Design the backbone of a ball screw linear unit. Datum: the screw's axis, z up.

- Length 500 mm between two end blocks, each held by four M8 screws on a 64 mm square that reach 20 mm in.
- Inside travels a nut with a 62 mm flange, cut to 48 mm across vertical flats. Its 12 mm wide neck leaves through the top.
- Two 12 mm guide rods, full length, at y ±36.75, z +20. Rollers press them inward with up to 0.9 kN each; the rollers' rims come in to y ±41.
- A carriage passes over, with its roof at z +42.
- A cover strip, 20 x 0.2 mm, closes the top opening, its underside at z +38.8.
- Dusty workshop. 200 a year.

One section runs the full length, so this is an extrusion in 6063-T6. It leaves the die as a closed hollow; the top slot, strip bed, rod seats and ends are then milled, and it is anodised.

The section is 80 mm square, which leaves 1 mm to the rollers' rims. The cavity is 64 mm high with flats 50 mm apart, 1 mm clear of the nut's flange all round, and the slot is 14 mm wide for the 12 mm neck. Between cavity and rod seat about 5.8 mm of wall remains to carry the rollers' push.

The seats reach past the rods' centres, so their mouths are just under 11 mm wide and hold a 12 mm rod without screws. The lips are rolled over once the rod is in. A matching pair of grooves below stays empty.

The strip's bed, 20.6 mm wide and 1.2 mm deep, supports it by 3 mm on each side. Round ports in the corners are tapped M8, 24 mm deep.

The model, in build123d:

```python
"""Rail."""

import math
from build123d import *

STROKE = 226
SPARE_DRIVE, SPARE_FAR = 40, 20  # travel beyond the stroke
CORE = {4: 3.3, 6: 5, 8: 6.8, 10: 8.5}  # tap drills of ISO coarse threads
DRILL_POINT = 140
LEAD_IN = 0.5  # chamfer of bores, holes and shaft ends
EDGE = 0.3  # chamfer of tapped and small holes
DIE_R = 0.5  # least corner of an extrusion
CARRIAGE_L = 214
ROLLER_Y = 58.5
ROLLER_REACH = 21.75
ROD_D, ROD_Z = 12, 20
ROD_Y = ROLLER_Y - ROLLER_REACH
RAIL_W, RAIL_R = 80, 6
RAIL_L = STROKE + SPARE_DRIVE + SPARE_FAR + CARRIAGE_L
CAVITY_D, CAVITY_W, CAVITY_R = 64, 50, 3  # round, with flats as on the nut's flange
SLOT_W = 14
BED_W, BED_DEEP = 20.6, 1.2  # the strip's bed
BOLT_PITCH = 64
BOLT_M = 8
BOLT_DEEP = 24
STRIP_Z = RAIL_W / 2 - BED_DEEP
SIDES = (-1, 1)
CORNERS = [(a, b) for a in SIDES for b in SIDES]


def facing(point, normal):
    """A place whose z points out of a face."""
    return Plane(point, z_dir=normal).location


def drill_tip(d):
    return d / 2 / math.tan(math.radians(DRILL_POINT / 2))


class SteppedHole(BasePartObject):
    """A hole of (diameter, depth) steps below each place, with a chamfered mouth and the drill's point."""

    def __init__(self, *steps, lead_in=LEAD_IN, point=True):
        radius, top = steps[0][0] / 2, lead_in
        outline = [(0, 0)] + [(radius + lead_in, 0)] * bool(lead_in)
        for d, deep in steps:
            outline += [(d / 2, -top), (d / 2, -deep)]
            top = deep
        outline.append((0, -top - drill_tip(steps[-1][0]) * point))
        section = Face(Wire.make_polygon([(r, 0, z) for r, z in outline]))
        super().__init__(Solid.revolve(section, 360, Axis.Z), mode=Mode.SUBTRACT)


def sharp_corners(sketch):
    """The vertices at which a sketch's outline has a kink."""
    ends = [(tuple(edge.position_at(t)), edge.tangent_at(t)) for edge in sketch.edges() for t in (0, 1)]

    def kinked(at):
        first, second = [way for point, way in ends if math.dist(point, at) < 1e-4]
        return abs(first.dot(second)) < 0.99

    return [vertex for vertex in sketch.vertices() if kinked(tuple(vertex))]


def rail_section():
    with BuildSketch() as section:
        RectangleRounded(RAIL_W, RAIL_W, RAIL_R)
        with BuildSketch(mode=Mode.SUBTRACT) as cavity:
            Circle(CAVITY_D / 2)
            Rectangle(CAVITY_W, CAVITY_D + 1, mode=Mode.INTERSECT)
            fillet(sharp_corners(cavity), CAVITY_R)
        Rectangle(SLOT_W, RAIL_W, align=(Align.CENTER, Align.MIN), mode=Mode.SUBTRACT)
        with GridLocations(2 * ROD_Y, 2 * ROD_Z, 2, 2):  # the upper seats' lips are rolled over the rods; the lower grooves stay empty
            Circle(ROD_D / 2, mode=Mode.SUBTRACT)
        fillet([v for v in sharp_corners(section) if v.Y < STRIP_Z], DIE_R)
        with GridLocations(BOLT_PITCH, BOLT_PITCH, 2, 2):
            Circle(CORE[BOLT_M] / 2, mode=Mode.SUBTRACT)
    return section.sketch


with BuildPart() as rail:
    with BuildSketch(Plane.YZ):
        add(rail_section())
    extrude(amount=RAIL_L / 2, both=True)
    with BuildSketch(Plane.XY.offset(STRIP_Z)):
        Rectangle(RAIL_L, BED_W)
    extrude(amount=BED_DEEP, mode=Mode.SUBTRACT)
    for end in SIDES:
        with Locations(*[facing((end * RAIL_L / 2, a * BOLT_PITCH / 2, b * BOLT_PITCH / 2), (end, 0, 0)) for a, b in CORNERS]):
            SteppedHole((BOLT_M, BOLT_DEEP), lead_in=EDGE, point=False)

result = rail.part
```
